- Makes the end of a 12.7 x 1.2 mm 316L gas pipe into a joint that can be opened and sealed again. High-purity gas: helium leak at most 1e-9 mbar l/s, no polymer.
- Datum: the plane where it touches the gasket.
- Gasket: metal ring, 19.8 outside, 11.2 inside, 0.7 mm thick. The opposite fitting presses it on a 14.5 mm circle and has a 10.2 mm passage.
- Nut: bears forward on this part 5 mm behind the datum, and has a 15.5 mm bore. The longest nut reaches 25.5 mm behind the datum. The joint closes inside a 20.4 mm bore.
- The nut goes on before the pipe is butt-welded. The orbital weld head grips 7 mm of bare 12.7 mm diameter.
- Load: 35 bar, and vacuum when purged; a 90 N knock on a gauge gives 9.6 N m.
- Clean room; the outside is wiped.
- 1,600 a year.

With no polymer allowed, the seal is metal on metal. A round bead, 1.6 mm wide and 0.4 mm high, stands on the 14.5 mm circle and puts the nut's whole force on a narrow line of the gasket.

- **Material and process:** turned from 316L, like the pipe it is welded to. The bore is reamed and electropolished for the pure gas.
- **Weld end:** 12.7 mm outside and 10.2 mm inside leave a 1.25 mm wall, almost the pipe's 1.2 mm, so both sides of the butt weld melt alike. At 35 bar it sees 3.5 x 10.2 / 2.5 = 14 MPa, and from the knock up to 9,600 / 117 mm³ = 82 MPa, about half the 170 MPa at which annealed 316L yields.
- **Collar:** 20 mm across, it clears the 20.4 mm bore by 0.2 mm a side and gives the nut a shoulder 2.25 mm wide.
- **Neck:** 15.2 mm behind the collar, to centre the nut's 15.5 mm bore.
- **Length:** 38 mm leaves 12.5 mm bare behind the longest nut, enough for the weld head's 7 mm.

The model, in FreeCAD:

```python
"""Gland large."""

import FreeCAD as App
import Part
from FreeCAD import Vector

BEAD_H = 0.4
BEAD_W = 1.6

bore = 10.2
bead = 14.5
head = 18.8
collar = 20
shoulder = 5
neck = 15.2
nut = 22.4
mouth = 14.2
weld_end = 12.7
length = 38

# The sealing face has a round bead.
bead_in = Vector((bead - BEAD_W) / 2, 0, BEAD_H)
bead_top = Vector(bead / 2, 0, 0)
bead_out = Vector((bead + BEAD_W) / 2, 0, BEAD_H)
bead_arc = Part.Arc(bead_in, bead_top, bead_out).toShape()

# The half section, turned about Z.
outline = Part.makePolygon([
    bead_out,
    Vector(head / 2, 0, BEAD_H),
    Vector(head / 2, 0, shoulder - 1.8),
    Vector(collar / 2, 0, shoulder - 1.8),
    Vector(collar / 2, 0, shoulder),
    Vector(neck / 2, 0, shoulder),
    Vector(neck / 2, 0, nut - mouth + 1),
    Vector(weld_end / 2, 0, nut - mouth + 2),
    Vector(weld_end / 2, 0, length),
    Vector(bore / 2, 0, length),
    Vector(bore / 2, 0, BEAD_H),
    bead_in,
])
section = Part.Face(Part.Wire([bead_arc] + outline.Edges))

result = section.revolve(Vector(0, 0, 0), Vector(0, 0, 1), 360)
Part.show(result)
```
